Five red LED digits on a press's controller show how many strokes it has made. They must be easy to read under bright shop lamps, and segments that are off should not show. Design the pane in front of them.

The plastic cover has an opening of 67.5 x 18 mm for the digits. The pane lies in a recess on the cover's outside, which will follow your outline with 0.3 of play all round. The wall is 2 thick there, and at least 1 must remain behind the pane. A face film with the same opening is then glued over everything, so the pane may not stand out of its recess. The next opening begins 10.5 below this one; stay within 5 of the edge of yours.

Oil mist and oily fingers reach the pane. Each controller has one, and we make 300 a year.

Red acrylic suits red digits: it lets their light through and holds back most of the white room light, so the segments that are off disappear. The pane is flat, so a laser cuts it from sheet, and 300 a year need no tool.

It measures 71.5 x 22 mm, which laps the 67.5 x 18 opening by 2 on every side. If it slides 0.3 to one side in its recess, 1.7 still bears on the ledge opposite. The lap also gives the glue a rim to hold, and lets the face film cover the pane's edge against oil. The recess ends 10.5 - 2.3 = 8.2 above the next opening.

The sheet is 1 thick. That fills the recess flush, so the film lies flat over it, and leaves the 1 of wall that is asked for behind it. The corners are rounded to 0.8.

CAD program (OpenSCAD, mm):

```openscad
// Count window.

$fn = 96;

DIGIT_PITCH = 13.5;
COUNT_DIGITS = 5;
WINDOW_H = 18;
WINDOW_CORNER = 0.8;
PANE_T = 1;
PANE_LAP = 2;

// A red pane, which laps what it covers.
module window(width, height) {
    linear_extrude(PANE_T)
        offset(r = WINDOW_CORNER)
            square([width + 2 * PANE_LAP - 2 * WINDOW_CORNER,
                    height + 2 * PANE_LAP - 2 * WINDOW_CORNER], center = true);
}

window(COUNT_DIGITS * DIGIT_PITCH, WINDOW_H);
```
